We need the cross wall at the charging end of a rack-carrying robot's mild steel frame; 200 a year. Datum: the robot's centreline and the base plate's top face.

- Side strips: inner faces at ±321.5.
- Two lengthwise ribs at ±92 press down on the wall. A cap lies on ribs and wall at height 81, from 66 to 155 out on each side.
- Pivot forks on the outer face push up at ±177 with 1.3 kN and at ±289 with 2.7 kN, worst case.
- Upper ribs meet the inner face at ±225, from height 86 upward.
- A 40 mm wide arm passes through at ±253, its top at 60. It must be free to rise 2.1 mm and be caught before 4.
- A fuse holder (80 × 26, M4 holes 64 apart) and a precharge module (88 × 40, M4 holes 72 apart) go on the inner face, near the centreline, below the hood at 190.

The frame round this wall is mild steel, so I make it one 6 mm S235 plate, laser-cut, tapped and welded in.

The body is 643 wide and 81 high. Bending peaks beside the ribs: 2.7 kN × 197 mm plus 1.3 kN × 85 mm is about 640 N m. On 6 × 81 mm that is 98 MPa, without counting the base plate.

Each arm gets a notch 48 wide, which leaves 4 mm a side. Its top at 63 catches the arm after 3 mm. The notch would leave only 18 mm of plate above it, so an ear rises there to 127. That restores 64 mm of depth and gives the upper rib 41 mm of height to weld to.

A tab 100 wide rises to 180 in the middle. It carries the fuse holder at 112 and the precharge module at 158, each on two M4 threads. Below the tab is a window 90 wide and 70 high. At its upper corners only an 11 mm high strip joins the body to the tab, and the 640 N m runs on between the ribs, so here the wall cannot do without the 8 mm base plate as its lower flange. Strip and base plate lie 79.5 mm apart, middle to middle: that makes 8.1 kN, or 122 MPa on 6 × 11 mm, the wall's highest stress and about half of S235's yield. The weld to the base plate must therefore run right up to the window on both sides.

CAD program (CadQuery, mm):

```python
"""Bulkhead."""

import cadquery as cq

WIDTH = 662
SIDE_Y = WIDTH / 2
SKIN = 2  # sheet of skirt, deck and hood
CLEARANCE = 30
BASE_T = 8
RIB_T = 6
SKIRT_SHIM_T = 1.5
FLOOR_Z = CLEARANCE + BASE_T
RIB_TOP = 119
EAR_Y, EAR_TOP = (195, 310), 165
TAB_W, TAB_TOP = 100, 218
WINDOW_W, WINDOW_TOP = 90, 108
BRACKET_AT = 233
BRACKET_T = 40
ROCKER_Y = BRACKET_AT + BRACKET_T / 2
ARM_SLOT = 48
BALANCE_STOP_Z = 101
SIDES = (1, -1)


def span(x0, x1, y0, y1, radius=0):
    """A plate given by its edges."""
    plate = (
        cq.Workplane("XY")
        .center((x0 + x1) / 2, (y0 + y1) / 2)
        .rect(abs(x1 - x0), abs(y1 - y0))
        .extrude(RIB_T)
    )
    return plate.edges("|Z").fillet(radius) if radius else plate


INNER_Y = SIDE_Y - SKIN
CHASSIS_Y = INNER_Y - SKIRT_SHIM_T

# height and half the screw spacing of each unit on the tab
UNITS = {"Main fuse": (150, 32), "Precharge module": (196, 36)}


def bulkhead_outline(notch_top):
    """Drawn lying: x across the robot, y up from the base plate."""
    half = CHASSIS_Y - RIB_T
    outline = span(-half, half, 0, RIB_TOP - FLOOR_Z)
    for s in SIDES:  # ears for the side ribs, and a notch for each arm
        outline = outline.union(span(s * EAR_Y[0], s * EAR_Y[1], 10, EAR_TOP - FLOOR_Z, 6))
        outline = outline.cut(
            span(s * (ROCKER_Y - ARM_SLOT / 2), s * (ROCKER_Y + ARM_SLOT / 2), -20, notch_top - FLOOR_Z, 4)
        )
    return outline.cut(span(-WINDOW_W / 2, WINDOW_W / 2, -20, WINDOW_TOP - FLOOR_Z, 8))


def make_bulkhead():
    """At the charging end. Its notches hold the balance arms when the robot is lifted, and its tab carries the main fuse beside the battery."""
    holes = [(s * x, z - FLOOR_Z) for z, x in UNITS.values() for s in SIDES]
    return (
        bulkhead_outline(BALANCE_STOP_Z)
        .union(span(-TAB_W / 2, TAB_W / 2, WINDOW_TOP - FLOOR_Z + 1, TAB_TOP - FLOOR_Z, 6))
        .cut(cq.Workplane("XY").pushPoints(holes).circle(4 / 2).extrude(RIB_T))
    )


result = make_bulkhead()
```
